Design the front of a drone's small stabilised camera: it closes the housing, holds the camera module and guards its lens.
- Datum: the joint with the housing, z = 0, forward positive, centred on the lens.
- Housing: outside 18.8 x 16.6 mm. Its open front is 14.3 mm high inside. Seen from the front, its left wall stands 8.25 mm from the centre at mid-height and 7.8 mm at top and bottom; its right wall, thicker for the tilt motor, 7.8 and 7.7 mm.
- Module, fitted from behind: a 10.6 mm square holder whose front shoulder is at z = 1.15, then a 9.6 mm barrel to z = 3.0. The shoulder must be located and bonded.
- The lens must not touch the ground if the drone tips on its nose.
- Every gram here loads the tilt motor.
- Visible part; 60,000 a year.

Guarding the lens sets the depth: the hood is 3.6 mm deep, so its face stands 0.6 mm ahead of the barrel. More would only add mass far from the tilt axis.

It is moulded in ABS and parts at the joint, with the two halves of the tool meeting in the lens hole.

- The outside matches the housing at 18.8 x 16.6 mm, with 1° of draft and a 0.5 mm rounded front edge.
- Behind the joint the top and bottom of a rim of 15.2 x 14.2 mm enter the housing by 1.2 mm. They locate the hood and give the glue an area. Sideways their ends do it, with 0.2 mm to the left wall and 0.1 mm to the right.
- The inside is hollowed to z = 1.15, where the module's shoulder seats. The web there is 1.15 mm thick, with a 9.7 mm hole that centres the barrel.
- In front of the web, an opening of 10.6 x 13.4 mm with 4° sides leaves the barrel free, and its ends take plastic out of the face.

The module and the visible face ask for more inside:

- Four ribs square the module. The hollow is 12.0 mm high, so without them the 10.6 mm holder could turn about 10° and tilt the picture. Two ribs on the hollow's roof and two on its floor, 0.65 mm high and 4 mm either side of the centre, leave 10.7 mm between them and hold it within 1°.
- The flanks are cored. Solid, they would be 2.95 mm wide and 3.6 mm deep against walls of 1.15 mm, and would sink in the visible face. Each is cored from behind to z = 2.45, from 6.45 to 8.2 mm off the centre and 12 mm high. That removes the rim's two sides, but its top and bottom still locate the hood, and it saves 0.14 g.
- The bands over and under the hollow stay 2.3 mm thick, because the rim stands on them, and the face's corners 2.45 mm, because the module seats there. They can still sink a little. A fine spark-eroded texture on the outside, which 1° of draft allows, masks a slight sink; the first mouldings must show that it is enough.

The model, in CadQuery:

```python
"""Camera hood. The camera's face; z = 0 is its joint with the shells, and z points forward."""

import cadquery as cq

SMALL_WALL = 1.15
DRAFT = 1.0
CAMERA_W = 18.8
CAMERA_H = 16.6
HOOD_T = 3.6
LENS_OPENING = (10.6, 13.4)
LENS_D = 9.6
LENS_SEAT = 1.15  # in the hood
MODULE_RIB = (1, 0.65, 4)  # squares the module's holder: width, height, distance from the centre
FLANK_CORE = (6.45, 8.2)  # from x, to x


def block(width, length, radius, root, tip, draft=DRAFT):
    """A rounded rectangle extruded from root to tip, narrowing by its draft."""
    outline = cq.Sketch().rect(width, length).vertices().fillet(radius)
    return cq.Workplane("XY", origin=(0, 0, root)).placeSketch(outline).extrude(tip - root, taper=draft)


(x0, x1), (rib, proud, aside), high = FLANK_CORE, MODULE_RIB, CAMERA_H - 4 * SMALL_WALL

hood = block(CAMERA_W, CAMERA_H, 1.3, 0, HOOD_T).faces(">Z").edges().fillet(0.5)
hood = hood.union(block(CAMERA_W - 3.6, CAMERA_H - 2 * SMALL_WALL - 0.1, 0.6, 0.1, -1.2, draft=0))
hood = hood.cut(block(2 * x1, high, 0.3, -1.2, LENS_SEAT, draft=0))  # leaves the rim's top and bottom

flank = block(x1 - x0, high, 0.3, LENS_SEAT, HOOD_T - SMALL_WALL)
for side in (1, -1):
    hood = hood.cut(flank.translate((side * (x0 + x1) / 2, 0, 0)))  # a solid flank would sink

ribs = (
    cq.Workplane("XY", origin=(0, 0, LENS_SEAT + 0.1))
    .rarray(2 * aside, high, 2, 2)
    .rect(rib, 2 * proud)
    .extrude(-1.2 - (LENS_SEAT + 0.1), taper=DRAFT)
)
hood = hood.union(ribs)

hood = hood.cut(block(*LENS_OPENING, LENS_OPENING[0] / 2 - 0.2, HOOD_T, LENS_SEAT + SMALL_WALL, draft=4))
hood = hood.cut(cq.Workplane("XY", origin=(0, 0, -1)).circle((LENS_D + 0.1) / 2).extrude(HOOD_T + 1))

result = hood
```
